Fingers turn a long M3 screw by this knob, about ten turns at each change of a fan tray, in a room at up to 45 °C. It sits for good on the screw's steel head, a knurled cylinder 7.2 mm in diameter and 9.8 mm long, whose front face has a cross recess that must stay open, since a driver may put up to 0.9 Nm in there; the tray's edge lies 7 mm from the screw's axis, and when tightened the back of the head stops 1 mm short of a 10 mm bush. We need 20,000 a year.

Moulding the knob straight onto the head saves a fit and an adhesive, and the knurl keys it against turning. I choose PC-ABS, which is tough enough for a thin wall round steel.

The sleeve is 9.2 mm long, so the head stands 0.3 mm out at either end and both mould halves can hold it. That also leaves the recess open, so a driver's torque goes into steel and not into the plastic.

The diameter is 11 mm, which leaves 1.5 mm to the tray's edge. Twelve flutes, about half a millimetre deep, give grip to dry fingers; under them the wall is still 1.1 mm. Toward the front the outside narrows and the flutes widen, so the part draws along its axis, and the front rim is rounded by 1.2 mm for the fingertips.

CAD program (FreeCAD, mm):

```python
"""Knob. Ribbed sleeve, moulded on the knurl of the screw's head."""

import FreeCAD as App
import Part
from FreeCAD import Vector

KNOB_D, KNOB_L, FLUTES, HEAD_D, HEAD_PROUD = 11, 9.2, 12, 7.2, 0.3
HEAD_TOP = -KNOB_L - 2 * HEAD_PROUD

origin, z_axis = Vector(0, 0, 0), Vector(0, 0, 1)

front = HEAD_TOP + HEAD_PROUD

flute = Part.makeCone(1.25, 0.9, -HEAD_TOP, Vector(KNOB_D / 2 + 0.45, 0, HEAD_TOP))
flutes = [flute.rotated(origin, z_axis, i * 360 / FLUTES) for i in range(FLUTES)]

knob = Part.makeCone(KNOB_D / 2 - 0.3, KNOB_D / 2, KNOB_L, Vector(0, 0, front))
knob = knob.makeFillet(1.2, [e for e in knob.Edges if e.BoundBox.ZMax < front + 0.1])
# The first flute takes away the cone's seam, so each rib stays one face
knob = knob.cut(flutes)
knob = knob.cut(Part.makeCylinder(HEAD_D / 2, -HEAD_TOP, Vector(0, 0, HEAD_TOP)))

result = knob.rotated(origin, z_axis, 180 / FLUTES)
Part.show(result)
```
